Design the spindle that joins a screwdriver bit to its servo motor, 200 a year. Heights are from the underside of the lower of two 8 x 16 x 5 ball bearings, which sit from 0 to 10 up. A spacer follows to 15, then a clamp coupling with an 8 mm bore, which can take 11 mm of shaft.

The bit has a 4 mm round shank with its top end 9 below the bearings, and a flat from 1.5 to 9 below that end. It is 100 long and gets changed when worn. Torque peaks at 1.9 N m at up to 3,000 rpm, and the bit pushes up with as much as 110 N. At the bottom of the stroke a fixed plate with a 14 mm hole comes to 22 below the bearings.

The bit can run no truer than this piece, so journal and bore must share an axis. I turn it from heat-treated 42CrMo4 and cut the journal with the reamed end held in a collet.

The journal is 8.006 across, a light press in the bearings, and 26 long: two bearings, the spacer and 11 mm in the coupling. At 1.9 N m it sees 16 × 1,900 / (π × 8³) = 19 MPa. A 10.4 shoulder passes the bit's thrust to the inner ring only.

The body is 12 across, which leaves 4 mm beside the bit for an M4 set screw, over five threads. It ends 22 below the bearings, so it only comes level with the plate. The set screw is 14 below the bearings, on the bit's flat. The bore is 4.03 and holds 13 mm of shank. That play can tilt the tip by about 0.03 × 87/13 = 0.2 mm, which I accept for a bit that changes by hand.

The model, in CadQuery:

```python
"""Bit holder. z = 0 is its lower end, 22 below the bearings.

QUILL_Z, HOLDER_Z and BIT_Z count from the floor under the machine, with the underside of the bearings at 484.
"""

import cadquery as cq

LEAD_IN = 0.4

B688 = (8, 16, 5)
JOURNAL_FIT = 0.006
QUILL_Z = (484, 498)
HOLDER_Z, BIT_Z, BIT_LENGTH = (462, 510), 375, 100
BIT_SCREW = (0, -5.5, 8)

COLLAR, HOLDER_LENGTH, JOURNAL = QUILL_Z[0] - HOLDER_Z[0], HOLDER_Z[1] - HOLDER_Z[0], (B688[0] + JOURNAL_FIT) / 2
HOLDER_PROFILE = [(0, 0), (4.5, 0), (6, 1.5), (6, COLLAR - 1), (5.2, COLLAR - 1), (5.2, COLLAR), (JOURNAL, COLLAR), (JOURNAL, HOLDER_LENGTH - LEAD_IN),
                  (JOURNAL - LEAD_IN, HOLDER_LENGTH), (0, HOLDER_LENGTH)]
BIT_BORE, BIT_PILOT, BIT_GRIP = 4.03, 3.8, BIT_Z + BIT_LENGTH - HOLDER_Z[0]

holder = cq.Workplane("XZ").polyline(HOLDER_PROFILE).close().revolve(360, (0, 0, 0), (0, 1, 0))
holder = holder.cut(cq.Workplane("XY").circle(BIT_BORE / 2).extrude(BIT_GRIP))
holder = holder.cut(cq.Workplane("XY").circle(BIT_PILOT / 2).extrude(BIT_GRIP + 1))
holder = holder.cut(cq.Workplane("XZ", origin=BIT_SCREW).workplane(offset=0.5).circle(4 / 2).extrude(-6))

result = holder
```
